- Keeps loose 3 mm balls from rolling out of the ends of a sliding finger's two races.
- It mounts on the flat end of the finger's base, 10 mm wide and 4.6 mm high. Datum: the centre of that face.
- Ball centres run at 5.3 mm either side of the datum, at its height.
- Two M1.6 threads in the face, 1.8 mm either side of the datum; screw heads 3.2 mm across.
- The base slides in a channel 11.2 mm wide, whose floor is 2.5 mm below the datum. Nothing may touch it.
- Two bases face each other and come within 3.7 mm when pinched shut for assembly. Each carries this part and, on top of it, screw heads 1.3 mm high.
- Load: only the push of a few greased balls.
- Some coolant mist may get in.
- 48,000 a year.

Thin, flat and wanted in tens of thousands: that is a stamping. A compound die pierces and blanks it from hard 301 stainless strip in one stroke, which keeps the holes true to the outline. The hard strip stays flat at 0.5 mm, which leaves 3.7 - 2 x 1.8 = 0.1 mm between facing screw heads.

The plate is 10.6 mm wide, so its edges reach exactly to the ball centres. A ball then meets the plate at its foremost point and can't slip past. That still leaves 0.3 mm to the channel's wall on each side.

It is 4.2 mm high, inside the 4.6 mm face and 0.4 mm above the channel's floor. Corners are rounded to 0.4 mm.

Two 1.8 mm holes, 3.6 mm apart, clear the M1.6 screws. The plate is the same both ways round and either side out.

The model, in FreeCAD:

```python
"""Stopper."""

import FreeCAD as App
import Part
from FreeCAD import Vector

BALL_Y = 5.3
STOPPER_T, STOPPER_W, STOPPER_H, STOPPER_HOLE, STOPPER_R = 0.5, 2 * BALL_Y, 4.2, 1.8, 0.4  # it reaches the balls' centres
STOPPER_SCREW_Y = 1.8

stopper = Part.makeBox(STOPPER_W, STOPPER_H, STOPPER_T, Vector(-STOPPER_W / 2, -STOPPER_H / 2, 0))
corners = [e for e in stopper.Edges if abs(e.BoundBox.ZLength - STOPPER_T) < 1e-3]
stopper = stopper.makeFillet(STOPPER_R, corners)
for x in (-STOPPER_SCREW_Y, STOPPER_SCREW_Y):
    stopper = stopper.cut(Part.makeCylinder(STOPPER_HOLE / 2, STOPPER_T + 2, Vector(x, 0, -1)))

result = stopper
Part.show(result)
```
